- Holds a driving lamp on the front wall of a tracked machine and lets its beam be tilted.
- Datum: the lamp's tilting axis, which is level and runs across the machine.
- Lamp: 106 mm wide, 0.35 kg, with an M6 thread in each end on the axis. Its body reaches 31 mm behind the axis.
- Wall: upright, 46 mm behind the axis. Two M6 nuts are fixed in it at the axis's height, 60 mm apart about the lamp's middle.
- The lamp must keep its aim when the machine bumps at 2 g, about 7 N.
- Rain, mud and hosing; hands reach it when aiming.
- The wall is cut from 3 mm S235 sheet.
- 200 a year.

With 7 N to hold, stiffness and cheapness count more than strength. I cut the bracket from the hull's own 3 mm S235, so it can share a sheet with larger parts, and fold it twice to a U.

The arms are 106 mm apart inside and lie flat on the lamp's ends. An M6 screw through each clamps the lamp by friction, and loosening both frees the tilt. The back lies against the wall and leaves 12 mm behind the lamp's body, enough for two button heads.

A width of 26 mm leaves almost 10 mm of metal on each side of a 6.6 mm hole. The arms end 13 mm ahead of the axis with corners of 10 mm radius, since fingers and twigs meet them there. The inside bend radius is 3 mm, equal to the sheet, and stays clear of the lamp's rear corners. Tumbling breaks the edges before powder coating.

CAD program (FreeCAD, mm):

```python
"""Lamp bracket. A U about the lamp's pivot, open toward -y."""

import FreeCAD as App
import Part
from FreeCAD import Vector

CLEAR = {3: 3.4, 4: 4.5, 5: 5.5, 6: 6.6, 8: 9, 10: 11}
HULL_T = 3
FRONT_Y = -392
LAMP_W, LAMP_PIVOT, LAMP_BRACKET_H, LAMP_BOLTS = 106, (-438, 227), 26, 60


def block(half, back, r):
    """A block from the bracket's open end to back, its two upright edges there rounded to r."""
    low = -LAMP_BRACKET_H / 2
    box = Part.makeBox(2 * half, back - low, LAMP_BRACKET_H, Vector(-half, low, low))
    corners = [e for e in box.Edges
               if abs(e.CenterOfMass.y - back) < 1e-6 and abs(e.CenterOfMass.z) < 1e-6]
    return box.makeFillet(r, corners)


half, back = LAMP_W / 2, FRONT_Y - LAMP_PIVOT[0] - HULL_T
bracket = block(half + HULL_T, back + HULL_T, 2 * HULL_T).cut(block(half, back, HULL_T))

ends = [e for e in bracket.Edges
        if abs(e.CenterOfMass.y + LAMP_BRACKET_H / 2) < 1e-6
        and abs(abs(e.CenterOfMass.z) - LAMP_BRACKET_H / 2) < 1e-6]
bracket = bracket.makeFillet(10, ends)

holes = [Part.makeCylinder(CLEAR[6] / 2, LAMP_W + 4 * HULL_T, Vector(-half - 2 * HULL_T, 0, 0), Vector(1, 0, 0))]
for x in (-LAMP_BOLTS / 2, LAMP_BOLTS / 2):
    holes.append(Part.makeCylinder(CLEAR[6] / 2, 3 * HULL_T, Vector(x, back - HULL_T, 0), Vector(0, 1, 0)))

result = bracket.cut(holes)
Part.show(result)
```
